- Fixed clear guard at the top of an operator's opening, above a light curtain.
- Datum: middle of the opening's upper edge, y upward. The opening is 766 mm wide, with upper corners of radius 90.
- The curtain senses from y = -117 down. Its beams pass 17.3 mm in front of the pane, and that slot may be 20 at most.
- The frame above is hollow, 75 mm high inside. Its lower wall has slots 10.7 mm wide: one from x = -50.4 to 50.4, and one on each side from 240 outward, through the corner.
- Behind the slots are two M6 threads at x = ±270, y = 28.3.
- Pushes of 150 N, and 500 N in misuse, on the lower edge.
- Coolant; 20 K of warming. 100 a year.

The pane must stay clear and survive a shove, so it is polycarbonate, routed from 10 mm sheet to suit the slots. It hangs 129 mm into the opening and laps the sensed field by 12.

Three tongues, 45 mm long, pass the slots. If the middle one, 100 mm wide, takes 500 N alone, it bears 500 x 129 / (100 x 10² / 6) = 39 MPa, against a yield of about 60. At 5 mm thick it would be 155. Under a 150 N push a plain pane would miss the 20 mm slot to the beams. The tongues have 0.7 mm of play in their slots, so the lower edge swings 0.7 + 0.7 x 129 / 45 = 2.7 mm, which alone makes the slot 20.0; bending adds 2 mm if all three tongues share the push, and 7.6 if the middle one takes it alone. So a matt polycarbonate strip, 10 mm thick, 20 high and 740 long, is glued to its front from y = -115 to -95, just above the sensed field. That leaves 7.3 mm at rest and 7.3 + 2.7 + 7.6 = 17.6 under the push, which still needs a test under load.

The middle tongue has 0.4 mm a side and centres the pane. Reliefs of 8 mm beside it keep its rounded roots off the slot's ends. The outer tongues run through the round corners, so the pane can be 762 mm wide, with 2 mm at each end.

Warming moves the threads' places by 0.3 mm against the steel. Eyes of 10 x 6.6 mm allow 2 each way.

CAD program (build123d, mm):

```python
"""Head pane."""

from build123d import *

SKIN = 2.28
CLEAR = {3: 3.4, 4: 4.5, 5: 5.5, 6: 6.6, 8: 9, 10: 11, 12: 13.5}  # clearance holes; a tapped hole is drawn at its thread's diameter
LUG_HOLE = 26
SURROUND = (926, 1250, 170, 80)
SURROUND_Z = 1177
OPENING_TOP = SURROUND_Z + SURROUND[1] / 2 - SURROUND[3]
CURTAIN_Z = (682, 1605)
OPENING_W = SURROUND[0] - 2 * SURROUND[3]
FILLER_T, FILLER_LAP, FILLER_GAP, FILLER_R = 10, 12, 2, 3  # thickness, lap over the curtain's window, gap at each end, corner radius
HEAD_PANE_H = OPENING_TOP - CURTAIN_Z[1] + FILLER_LAP
STRIP, STRIP_UP = (740, 20, 10), 2  # a matt strip glued to the front narrows the slot to the beams: length, height and thickness, and its height above the sensed field
TONGUE_X = (50, 245)
TONGUE_L = 45
SHOULDER_PLAY = 0.2
TONGUE_RELIEF = 8
FILLER_PIN_X, FILLER_PIN_UP, FILLER_EYE = 270, SKIN + LUG_HOLE, (10, CLEAR[6])  # a screw in a lug pins each end tongue through an eye: the pane can grow, and isn't squeezed
FILLER_PINS = [(s * FILLER_PIN_X, FILLER_PIN_UP) for s in (-1, 1)]
SIDES = (-1, 1)


def filler_pane(high):
    """A pane that stands so far into the opening; y = 0 is the opening's edge, and its tongues point along +y."""
    with BuildSketch() as sketch:
        with Locations((0, -high)):
            Rectangle(OPENING_W - 2 * FILLER_GAP, high + TONGUE_L, align=(Align.CENTER, Align.MIN))
        with Locations(*[(s * sum(TONGUE_X) / 2, -SHOULDER_PLAY) for s in SIDES]):
            Rectangle(TONGUE_X[1] - TONGUE_X[0], 2 * TONGUE_L, align=(Align.CENTER, Align.MIN), mode=Mode.SUBTRACT)
        with Locations(*[(s * (TONGUE_X[0] + TONGUE_RELIEF / 2), 0) for s in SIDES]):
            Rectangle(TONGUE_RELIEF, 2 * TONGUE_RELIEF, mode=Mode.SUBTRACT)
        fillet(sketch.vertices(), FILLER_R)
        with Locations(*FILLER_PINS):
            SlotOverall(*FILLER_EYE, mode=Mode.SUBTRACT)
    extrude(sketch.sketch, amount=FILLER_T)


with BuildPart() as pane:
    filler_pane(HEAD_PANE_H)
    with Locations((0, FILLER_LAP + STRIP_UP - HEAD_PANE_H, 0)):
        Box(*STRIP, align=(Align.CENTER, Align.MIN, Align.MAX))  # z = 0 is the pane's front, and the beams pass at -z

result = pane.part
```
